A wall divides the two air chambers of a bellows pump, and a steel shaft slides through it. This part guides the shaft and carries the seals. Depths are from the wall's front face.

- Shaft: 19.92 mm, 27 mm stroke, 26 million double strokes a year, no lubricant.
- Wall: 10 mm thick. Bore 30 mm, widened to 36 mm from 7.5 mm to the rear face.
- A steel retainer with a 30 mm bore is screwed flat on the rear face.
- In front, a drive plate strikes the wall's face at 0. It must not strike this part.
- Behind, the piston comes over this part like a cup. At its nearest, the cup's floor is at 34 mm.
- Seals to house: O-ring 19.5 x 3 mm on the shaft, O-ring 26.5 x 2 mm against the wall.
- Air at 0.4 MPa, on either side in turn. On the ring between shaft and bore this is 393 mm² x 0.4 = 157 N each way.
- 300 pumps a year, one in each.

Dry running for a year calls for a bearing that lubricates itself, so the bush is turned from carbon-filled PTFE.

It is 32 mm long, far more than the wall, and uses the free space inside the piston's cup. The shaft gets 28 mm of bearing, split by the seal groove. The front end lies 0.5 mm behind the wall's face, out of the drive plate's reach, and the rear end stays 1.5 mm off the piston.

A flange 35.7 mm across and 2.5 mm thick fills the widened bore. The retainer covers it but rests on metal, so its screws do not squeeze the PTFE and cannot slacken as it creeps. The flange takes the 157 N in both directions.

The shaft's O-ring sits in a 25 mm groove, 4 mm wide, squeezed by 15%. The outer one sits on 26.8 mm and is squeezed by 20% in the 30 mm bore. A 1 mm lead-in at the front helps the bush into the wall.

The model, in FreeCAD:

```python
"""Guide bush."""

import FreeCAD as App
import Part
from FreeCAD import Vector

HEAD_D = 144
FLOOR_Z = 10
BUSH_D = 30
SHAFT_D = 20
BUSH_FLANGE_D = 36
BUSH_FLANGE_Z = 7.5
BUSH_FRONT = 0.5
BUSH_REAR = 32.5
BUSH_OUTSIDE = [(BUSH_D - 1, BUSH_FRONT), (BUSH_D - 0.06, BUSH_FRONT + 1), (BUSH_D - 0.06, BUSH_FLANGE_Z),
                (BUSH_FLANGE_D - 0.3, BUSH_FLANGE_Z), (BUSH_FLANGE_D - 0.3, FLOOR_Z), (BUSH_D - 0.5, FLOOR_Z), (BUSH_D - 0.5, BUSH_REAR)]
BUSH_GROOVE, ROD_GROOVE = (26.8, 3, 5.8), (25, 14, 18)


def turned(outside, inside=None):
    """Revolves what lies between two outlines."""
    inside = inside or [(0, outside[0][1]), (0, outside[-1][1])]
    points = [Vector(d / 2, 0, z) for d, z in outside + inside[::-1]]
    half = Part.Face(Part.makePolygon(points + points[:1]))
    return half.revolve(Vector(0, 0, 0), Vector(0, 0, 1), 360)


def disc(d, z0, z1):
    return Part.makeCylinder(d / 2, z1 - z0, Vector(0, 0, z0))


def groove(d, z0, z1):
    """An outside groove, down to d."""
    return disc(2 * HEAD_D, z0, z1).cut(disc(d, z0, z1))


bush = turned(BUSH_OUTSIDE)
bush = bush.cut(disc(SHAFT_D, 0, BUSH_REAR))
bush = bush.cut(disc(*ROD_GROOVE))
bush = bush.cut(groove(*BUSH_GROOVE))

result = bush.removeSplitter()
Part.show(result)
```
